In a dancing toy, a small slider carries each leg's rocking up to the arm, ±2.0 mm at 80 strokes a minute. Heights are from the crank's level and depths from the legs' middle plane, forward positive. Walls at +6.05 and −8.95 mm carry guide ribs 3.2 mm apart. The leg's slot, 3.0 mm high, lies at height 0; it is at depth +0.7 to +4 on the right side of the toy and −4 to −0.7 on the left, and one part should fit both. Up to about 12 mm height, legs fill ±4 mm of depth. The arm's lever ends in a Ø2.8 pin at height 24.5, depth −4, and this pin is put in from behind. It slips above about 3 N. Two per toy, 400,000 a year.

Acetal slides in plain ribs with little grease, so the link is a flat 3 mm moulding with 0.1 mm of play on each side.

Its lower part stays behind the legs, 4.6 mm deep. At 14 mm height it steps forward and fills the whole depth between the walls, less 0.1 mm at each, which keeps it from tilting.

A Ø2.8 pin at height 0 reaches forward through both possible places of the leg's slot. That is what lets one part serve left and right. On the right side the 3 N acts about 6.6 mm from the pin's root, so the stress is about 9 MPa.

The slot for the lever's pin is 3.0 mm high and open at the back. The arm can therefore be laid in from behind, and the pin has room to move fore and aft as the lever turns. The mould parts through the middle of the lower pin.

The model, in CadQuery:

```python
"""Arm link. Slides upright between the chassis in front and the linkage plate behind. z = 0 is the crank's level, +y is forward, and the legs' middle plane lies at y = -2.45."""

import cadquery as cq

FIT = 0.1  # between pieces that lie in each other
PLAY = 0.25  # between pieces that move
LEAD_IN = 0.3
SHOULDER_Z = 109.5
LEG_SLOT = (14, 54.5, -4.9)  # the torso's opening for a leg, not the slot in the leg; only the last value, its depth, is used here: the legs run in the middle of it
CRANK_Z = 85
LEG_Y = LEG_SLOT[2] / 2
LEG_DEEP = 8
LINK_T = 3
LINK_PIN_D = 2.8
LINK_Z = (81.5, 99, 119)
HUB_CRANK = 6.5
CHASSIS_Y = 3.6
LINKAGE_Y = -11.4

(foot, step, top), rear, front, shank = (z - CRANK_Z for z in LINK_Z), LINKAGE_Y + FIT, CHASSIS_Y - FIT, LEG_Y - LEG_DEEP / 2 - PLAY

link = (
    cq.Workplane("YZ")
    .polyline([(rear, foot), (shank, foot), (shank, step), (front, step), (front, top), (rear, top)])
    .close()
    .extrude(LINK_T / 2, both=True)
    .edges("|X")
    .fillet(1)
)

peg = (
    cq.Workplane("XZ", origin=(0, shank - 1, 0))
    .circle(LINK_PIN_D / 2)
    .extrude(-(LEG_Y + LEG_DEEP / 2 - (shank - 1)))
    .faces(">Y")
    .chamfer(LEAD_IN)
)

slot = (
    cq.Workplane("YZ")
    .center(-HUB_CRANK - 3, SHOULDER_Z - CRANK_Z)
    .slot2D(11, LINK_PIN_D + 2 * FIT)
    .extrude(LINK_T, both=True)
)

result = link.union(peg).cut(slot)
```
